A gearbox sits directly on the shaft of a rope winch. A lug on its housing must be held, or the whole gearbox would turn with the shaft.

- Datum: the shaft's axis. The winch's steel base plate is 148 mm below it.
- The lug's hole, 17.5 mm for an M16 bolt, is level with the shaft and 135 mm to one side. The lug is 20 mm thick, and the post stands flat against its face.
- The foot of a bearing support next to the gearbox reaches 100 mm from the axis on the same side.
- The shaft's torque is 840 N m in work and 1,430 N m at the relief valve, in either direction.
- The gearbox must come off without cutting anything.
- Eight a year.

The lug is level with the shaft, so the torque arrives as a straight push or pull: 1,430/0.135 = 10.6 kN at the relief valve. A plain upright plate welded to the base takes that along its length.

It is laser-cut from 20 mm S355, 50 mm wide with a round top, and stands 10 mm clear of the bearing support. The hole is threaded M16, so one bolt through the lug holds the gearbox and no nut has to be reached behind the post.

The lug lies beside the post, and its middle is 20 mm from the post's. That offset bends the plate with 212 N m. At the thread, where 34 mm of width remains, bending and pull add up to 109 MPa.

The model, in CadQuery:

```python
"""Torque post. The origin is the middle of its hole, level with the shaft's axis and 135 mm to the side of it; y points up."""

import cadquery as cq

AXIS_HEIGHT = 148
POST_W, POST_T = 50, 20

result = (
    cq.Workplane("XY")
    .moveTo(-POST_W / 2, -AXIS_HEIGHT)
    .lineTo(POST_W / 2, -AXIS_HEIGHT)
    .lineTo(POST_W / 2, 0)
    .threePointArc((0, POST_W / 2), (-POST_W / 2, 0))
    .close()
    .moveTo(0, 0)
    .circle(16 / 2)
    .extrude(POST_T / 2, both=True)
)
```
